This is the body of a robot's left hand; two a year. From the middle of the wrist face: z down, y across, x toward the gripping side.

- Wrist: a sensor with four M3 screws at x ±14, y ±30.
- Fingers: four tongues, 8 mm wide and 16 mm thick, on one 3 mm pin at x −8, z 96; y ±11 and ±33. Tendons pass at x +9, return cords at x −13.5.
- Six gear motors, 10 × 12 mm and 32 mm long, face +x at x 12. Five are at z 62, y 0, ±16 and ±32; one is at z 40, y 8. Each has its 12 mm side along z and two M1.6 threads, 4.5 mm above and below its shaft.
- A circuit board on their backs at x −20, with screws at y ±33, z 19 and 47.
- Flat covers at x ±25, with screws at y ±37, z 7 and 81.
- Each tendon pulls 54 N, 104 N at peak. The hand lifts 2.5 kg.

Motors, board and fingers all have to sit true to each other, so one printed PA12 body holds them all. No mould is needed for its pockets and forks.

It is a rim, 88 mm wide and 86 mm long, round a bulkhead 11.5 mm thick. Each motor slides into a pocket from behind and stops at a 1.5 mm skin, through which two short M1.6 screws hold it. The spools lie in front, the board behind.

The side walls are 3 mm. The wrist end is 10 mm thick, to take threaded inserts in 8 mm deep holes. The bulkhead is cut away below z 72, so the tendons can run from the spools to the knuckles.

Each knuckle fork has two 4.7 mm cheeks. At peak pull they bear 104 N / (2 × 4.7 × 3) = 3.7 MPa. Their holes are 3.3 mm, so one long pin slides through all eight.

The part in CadQuery (millimetres):

```python
"""Palm left. Here z points up and the fingers down, so every z of the brief is negative."""

import cadquery as cq

BOTH = (-1, 1)
CLEAR = {1.6: 1.8, 2.5: 2.9, 3: 3.4, 4: 4.5, 5: 5.5, 6: 6.6}  # clearance holes; the 4 mm holes in the wrist end take M3 inserts
PILOT = 2.3  # for 2.9 tapping screws in printed nylon


def span(width, middle=0):
    return middle - width / 2, middle + width / 2


def block(x, y, z, r=0):
    """A box between limits, with its edges along x rounded."""
    box = cq.Workplane(origin=(x[0], y[0], z[0])).box(
        x[1] - x[0], y[1] - y[0], z[1] - z[0], centered=False
    )
    return box.edges("|X").fillet(r) if r else box


def bosses(d, points, x, length):
    """Cylinders along x, from the given x, at points (y, z)."""
    return cq.Workplane("YZ", origin=(x, 0, 0)).pushPoints(points).circle(d / 2).extrude(length)


PALM_X = (-25, 25)
PALM_W = 88
PALM_L = 86
PALM_WALL = 3
BULKHEAD = (2, 13.5)
MOTOR_FACE = 12
MOTOR_L = 32
HAND_BOARD_X = MOTOR_FACE - MOTOR_L
HAND_BOARD_SCREWS = [(y, z) for y in span(66) for z in (-19, -47)]
PALM_SCREWS = [(y, z) for y in span(74) for z in (-7, -81)]
TENDON_R = 5.5
TENDON_WAY = 2.6
FINGER_Y = (33, 11, -11, -33)  # index to little finger
FINGERS, THUMB = ("index", "middle finger", "ring finger", "little finger"), ("thumb", "thumb swing")
MOTOR_YZ = dict(zip(FINGERS + THUMB, ((32, -62), (16, -62), (-16, -62), (-32, -62), (0, -62), (8, -40))))
KNUCKLE_X, KNUCKLE_Z, KNUCKLE_LEVER = -8, -96, 17  # the tendon stands further off the knuckle, so that this closes first
DIGIT_T, DIGIT_W, TONGUE, FORK_PLAY, DIGIT_PIN = 16, 18, 8, 0.3, 3
DIGIT_GAP = DIGIT_T / 2 + 0.4


def fork(x, y, z, back, seat):
    """Two cheeks round a pin along y, reaching back along +z."""
    cheeks = cq.Workplane()
    for side in BOTH:
        cheek = sorted((y + side * (TONGUE / 2 + FORK_PLAY), y + side * DIGIT_W / 2))
        cheeks = cheeks.add(
            cq.Workplane("XZ", origin=(x, cheek[1], z))
            .moveTo(-DIGIT_T / 2, back)
            .lineTo(-DIGIT_T / 2, 0)
            .threePointArc((0, -DIGIT_T / 2), (DIGIT_T / 2, 0))
            .lineTo(DIGIT_T / 2, back)
            .close()
            .moveTo(0, 0)
            .circle(seat / 2)
            .extrude(cheek[1] - cheek[0])
        )
    return cheeks


def motor_case(motors):
    """A rim round a bulkhead that carries the gear motors, with their board behind and their spools in front."""
    back, front = PALM_X
    case = block(PALM_X, span(PALM_W), (-PALM_L, 0), r=6)
    for bay in ((back, BULKHEAD[0]), (BULKHEAD[1], front)):
        case = case.cut(block(bay, span(PALM_W - 2 * PALM_WALL), (PALM_WALL - PALM_L, -10), r=3))
    case = (
        case.union(bosses(9, PALM_SCREWS, back, 8))
        .union(bosses(9, PALM_SCREWS, front - 8, 8))
        .union(bosses(6, HAND_BOARD_SCREWS, HAND_BOARD_X, BULKHEAD[0] - HAND_BOARD_X))
    )
    pockets = (
        cq.Workplane("YZ", origin=(BULKHEAD[0], 0, 0))
        .pushPoints(motors)
        .rect(10.4, 12.4)
        .extrude(MOTOR_FACE - BULKHEAD[0])
    )
    motor_screws = [(y, screw_z) for y, z in motors for screw_z in span(9, z)]
    return (
        case.cut(pockets)
        .cut(bosses(4.4, motors, MOTOR_FACE, 2))
        .cut(bosses(CLEAR[1.6], motor_screws, MOTOR_FACE, 2))
        .cut(block(BULKHEAD, span(70), (PALM_WALL - PALM_L, -72)))  # the tendons' way to the knuckles
        .cut(block(BULKHEAD, span(50), (-30, -14), r=5))
        .cut(bosses(PILOT, PALM_SCREWS, back, 8.5))
        .cut(bosses(PILOT, PALM_SCREWS, front - 8, 8.5))
        .cut(bosses(PILOT, HAND_BOARD_SCREWS, HAND_BOARD_X, 8.5))
    )


palm = motor_case(list(MOTOR_YZ.values()))
for y in FINGER_Y:
    palm = palm.union(
        block(span(DIGIT_T, KNUCKLE_X), span(DIGIT_W, y), (KNUCKLE_Z + DIGIT_GAP, PALM_WALL - PALM_L))
    )
    for cheek in fork(KNUCKLE_X, y, KNUCKLE_Z, DIGIT_GAP, DIGIT_PIN + FORK_PLAY).vals():
        palm = palm.union(cq.Workplane(obj=cheek))

tendon_holes = (
    cq.Workplane(origin=(0, 0, KNUCKLE_Z + DIGIT_GAP))
    .pushPoints([(x, y) for x in (KNUCKLE_X - TENDON_R, KNUCKLE_X + KNUCKLE_LEVER) for y in FINGER_Y])
    .circle(TENDON_WAY / 2)
    .extrude(5)
)
sensor_holes = cq.Workplane().rarray(28, 60, 2, 2).circle(4 / 2).extrude(-8)

result = palm.cut(tendon_holes).cut(sensor_holes)
```
